A robot's turret must not turn past its limit if the control fails. A nose on the turret then runs into this part, which stands upright in the fixed base.

Heights count from the face round its seat.
- Seat in the cast iron base: 20 mm H7, 32 mm deep, with an M8 thread 14.5 mm deep in its floor.
- A polyurethane sleeve, 20 mm bore, 30 mm outside and 42 mm long, stands on the face round the part and takes the blow. It must not climb off.
- The nose meets the sleeve from 20 mm up to its top.
- Load: 1,850 N m at a radius of 160 mm, so 11.6 kN sideways, from either side.
- The turret's rim sweeps past 50 mm above the face.
- The user moves the part to other seats from above, with a hand tool.
- 300 a year.

The push acts at the middle of the contact, 31 mm above the face, so the seat's mouth sees 11,560 × 31 = 358,000 N mm. A 20 mm pin with a 9 mm hole through it has a section modulus of 753 mm³, which gives about 476 MPa. Mild steel would bend. 42CrMo4, quenched and tempered, yields at 750 MPa or more at this size.

The part is round, so it is turned in one piece. The shank is 0.04 mm under the seat and fills its 32 mm, yet still lifts out by hand. A head 24 mm across and 3 mm thick sits on top of the sleeve and keeps it down.

One long M8 screw passes through the middle into the seat's floor. Its head sinks into a 14 mm counterbore 9 mm deep, where the moment is small. The top ends at 45 mm, 5 mm below the sweeping rim.

The model, in CadQuery:

```python
"""Turret stop."""

import cadquery as cq

LEAD_IN = 0.5  # chamfer of seats, spigots and turned edges
SLIP = 0.04
CLEARANCE = {3: 3.4, 4: 4.5, 5: 5.5, 6: 6.6, 8: 9, 10: 11, 12: 13.5}
CAP_HEAD = {3: (5.5, 2.5), 4: (7, 3), 5: (8.5, 4), 6: (10, 5), 8: (13, 6), 10: (16, 8), 12: (18, 10)}  # ISO 4762: head, hexagon
STOP_1_D, STOP_1_SUNK, STOP_1_SLEEVE, STOP_1_HEAD = 20, 32, (30, 42), (24, 3)

head = (
    cq.Workplane("XY", origin=(0, 0, STOP_1_SLEEVE[1]))
    .circle(STOP_1_HEAD[0] / 2)
    .extrude(STOP_1_HEAD[1])
    .edges("%CIRCLE")
    .chamfer(LEAD_IN)
)

pin = (
    cq.Workplane("XY", origin=(0, 0, -STOP_1_SUNK))
    .circle((STOP_1_D - SLIP) / 2)
    .extrude(STOP_1_SUNK + STOP_1_SLEEVE[1])
    .faces("<Z")
    .edges()
    .chamfer(LEAD_IN)
    .union(head)
    .faces(">Z")
    .workplane()
    .cboreHole(CLEARANCE[8], CAP_HEAD[8][0] + 1, 9)
)

# both ends of the screw hole, then the mouth of the counterbore
pin = pin.edges(cq.selectors.RadiusNthSelector(0)).chamfer(LEAD_IN)
pin = pin.faces(">Z").edges(cq.selectors.RadiusNthSelector(0)).chamfer(LEAD_IN)

result = pin
```
